The tilt worm of a robot's turret runs between two blocks on the turret's floor. This one, at the driven end, holds both the worm's bearing and its gearmotor.

Datum: worm axis and gearmotor face (z 0, the worm toward +z).
- Gearmotor: 40 square, pilot 22 and 2 high, four M3 on 40 at 45°, screwed from the worm's side.
- Angular contact bearing, 15 × 28 × 7, from z 5 to z 12. It takes the worm's thrust, 1.3 kN toward the motor. The inner ring must be backed up from the motor's side while the worm is pressed in.
- Floor: 20.5 below the axis. A tie plate to the other block lies 23.5 above it.
- Two M5 screws run from the tie plate down into the floor, at ±20.5 sideways and z 6.
- The turret's side wall is 27 from the axis.
- 40 a year.

Bearing and gearmotor must share one axis, so I mill both seats into a single block of 6061, 50 × 44 × 12 mm. It fills the height between floor and tie plate and leaves 2 mm to the side wall.

The bearing's pocket, 7 mm deep, opens toward the worm. Behind it 5 mm of metal remains as a shoulder, which takes the thrust on the outer ring.

A 22 mm bore goes through that shoulder and does two jobs. It centres the motor's pilot, and before the motor is fitted it lets an anvil reach the inner ring.

The M5 screws pass through the block's full height in the middle of its thickness, so they clamp it between tie plate and floor without flanges. The motor's four M3 holes fit between them and the pocket, with 1.9 mm of wall to the M5 holes and 4.3 mm to the bearing.

The model, in build123d:

```python
"""Motor block."""

import math
from collections import namedtuple
from build123d import *

Bearing = namedtuple("Bearing", "bore outside width")
Gear = namedtuple("Gear", "module teeth width")
Gearbox = namedtuple("Gearbox", "square length pilot pcd thread")  # planetary, with four tapped holes in its face
EDGE = 0.5  # lead-in at the mouth of the bearing's pocket
GRIP = 0.02  # N7 round a ball bearing's outer ring
CLEAR = {3: 3.4, 4: 4.5, 5: 5.5, 6: 6.6, 8: 9, 10: 11}
DRIVE_GEARBOX = Gearbox(80, 90, 70, 90, 6)
FLIPPER_GEARBOX = Gearbox(115, 118, 80, 100, 10)
ANGLE_PILOT = 22
ANGLE_PCD = 40
B7902 = Bearing(15, 28, 7)
WORM_WHEEL = Gear(2, 45, 18)
WORM_D = 25
WORM_Z = (WORM_WHEEL.module * WORM_WHEEL.teeth + WORM_D) / 2
BLOCK_T = 12
BLOCK_W = 50
BLOCK_H = 44
BLOCK_SCREW_X = 20.5
FLOOR_Z = 29
FLOOR_T = 8
FLOOR_TOP_Z = FLOOR_Z + FLOOR_T
BACK = (0, 1, 0)
HANGING = (Align.CENTER, Align.CENTER, Align.MAX)


def polar(r, degrees):
    return r * math.cos(math.radians(degrees)), r * math.sin(math.radians(degrees))


def circle_of(diameter, count, start=0):
    return [polar(diameter / 2, start + 360 * k / count) for k in range(count)]


def level(points, z):
    return [Pos(x, y, z) for x, y in points]


def facing(way, points):
    return [Plane(point, z_dir=way).location for point in points]


def holes(places, d, depth):
    with Locations(*places):
        Cylinder(d / 2, depth, align=HANGING, mode=Mode.SUBTRACT)


def seat(places, d, depth):
    """A bore with its lead-in."""
    holes(places, d, depth)
    with Locations(*places):
        Cone(d / 2, d / 2 + EDGE, EDGE, align=HANGING, mode=Mode.SUBTRACT)


GEARBOX_SCREWS, FLIPPER_GEARBOX_SCREWS, ANGLE_SCREWS = (circle_of(pcd, 4, 45) for pcd in (DRIVE_GEARBOX.pcd, FLIPPER_GEARBOX.pcd, ANGLE_PCD))
bearing = B7902
driven = True

drop = WORM_Z - FLOOR_TOP_Z
with BuildPart() as block:
    with BuildSketch():
        with Locations((0, -drop)):
            Rectangle(BLOCK_W, BLOCK_H, align=(Align.CENTER, Align.MIN))
    extrude(amount=BLOCK_T)
    seat([Pos(0, 0, BLOCK_T)], bearing.outside - GRIP, bearing.width)
    holes([Pos(0, 0, BLOCK_T)], ANGLE_PILOT, BLOCK_T)
    holes(facing(BACK, [(s * BLOCK_SCREW_X, BLOCK_H - drop, BLOCK_T / 2) for s in (1, -1)]), CLEAR[5], BLOCK_H)
    if driven:
        holes(level(ANGLE_SCREWS, BLOCK_T), CLEAR[3], BLOCK_T)

result = block.part
```
